We need the third gear of a toy track drive, 100,000 a year: it is driven by one pinion and itself drives the output wheel, turning on a fixed 2 mm steel pin. Take the end face of the neighbouring gear on that pin as zero. The driving pinion, 12 teeth of module 0.5 with a +0.3 shift, covers everything up to 2.3 mm. The output wheel, 25 teeth of module 0.6 with a -0.3 shift, lies from 2.9 to 6.4 mm. Both sit on one parallel axis, 10.5 mm away, and each stage reduces 2.5:1. The housing wall is at 6.8 mm. When a child forces the track, the output wheel's teeth press with 23 N, in either direction; normal running is below 300 rpm, greased and indoors.

The 23 N on the small pinion sets the strength. Over the 3.5 mm of shared face width it gives 23 / (3.5 × 0.6 × 0.24) = 46 MPa at the tooth root, and acetal yields near 65. Acetal also runs on the steel pin with little grease, so wheel and pinion are one injection moulding with no joint to slip.

The wheel has 30 teeth and is 2 mm wide. It ends 0.8 mm short of the output wheel, whose tips it overlaps. The pinion has 10 teeth, shifted +0.3 to thicken their roots and keep the 10.5 mm centres. At 4.35 mm long it reaches past both faces of the output wheel, so end play costs little contact width.

Toward the housing a 4.2 mm collar stands 0.2 mm beyond the teeth and takes the thrust, which keeps the teeth off the wall. The 2.1 mm bore leaves 1.4 mm under the pinion's roots.

CAD program (CadQuery, mm):

```python
"""Compound gear. Wheel, pinion, and a thrust collar toward the wall.

z = 0 is the wheel's end face, 0.1 mm from the end face of the neighbouring gear, and +z runs toward the wall. THIRD_SPAN counts from the middle of the housing, where that neighbour ends at 11.5.
"""

import math
import cadquery as cq

GEAR_MODULE = 0.5
GEAR_SHIFT = 0.3
WHEEL_TEETH = 30
LAST_MODULE = 0.6  # the last stage has the same ratio and centres, and stronger teeth
LAST_TEETH = (10, 25)
GEAR_BORE = 2.1
THIRD_SPAN = (11.6, 18.15)
WHEEL_W = 2
THRUST_D = 4.2


def teeth(module, count, shift=0, backlash=0.06, addendum=1, gap_first=False, z=0):
    """A 20 degree involute outline with rounded roots, and a tooth, or a gap, on +x."""
    pitch_r, angle = module * count / 2, math.radians(20)
    base_r, tip_r, root_r = pitch_r * math.cos(angle), pitch_r + module * (shift + addendum), pitch_r + module * (shift - 1.25)

    def half_tooth(r):
        roll = math.acos(min(base_r / r, 1))
        thickness = module * (math.pi / 2 + 2 * shift * math.tan(angle)) - backlash
        return thickness / 2 / pitch_r + math.tan(angle) - angle - math.tan(roll) + roll

    start = max(base_r, root_r + 0.4 * module)
    flank = [(r, half_tooth(r)) for r in (start + (tip_r - start) * k / 2 for k in range(3))]
    flare = min(0.26 * module / root_r, 0.8 * (math.pi / count - flank[0][1]))
    side = [(root_r, flank[0][1] + flare), (root_r + 0.35 * (start - root_r), flank[0][1] + 0.3 * flare), *flank]
    points = []
    for k in range(count):
        middle = 2 * math.pi * (k + 0.5 * gap_first) / count
        tooth = [(r, middle - half) for r, half in side] + [(r, middle + half) for r, half in reversed(side)]
        points.append([(r * math.cos(a), r * math.sin(a)) for r, a in tooth])
    outline = cq.Workplane("XY", origin=(0, 0, z)).moveTo(*points[0][0])
    for k, tooth in enumerate(points):
        if k:
            outline = outline.lineTo(*tooth[0])
        outline = (
            outline.threePointArc(tooth[1], tooth[2])
            .threePointArc(tooth[3], tooth[4])
            .lineTo(*tooth[5])
            .threePointArc(tooth[6], tooth[7])
            .threePointArc(tooth[8], tooth[9])
        )
    return outline.close()


length = THIRD_SPAN[1] - THIRD_SPAN[0]
wheel = teeth(GEAR_MODULE, WHEEL_TEETH, -GEAR_SHIFT, gap_first=True).extrude(WHEEL_W)
pinion = teeth(LAST_MODULE, LAST_TEETH[0], GEAR_SHIFT, z=WHEEL_W).extrude(length - WHEEL_W - 0.2)
collar = cq.Workplane("XY", origin=(0, 0, length)).circle(THRUST_D / 2).extrude(-1)
bore = cq.Workplane("XY").circle(GEAR_BORE / 2).extrude(length)

result = wheel.union(pinion).union(collar).cut(bore)
```
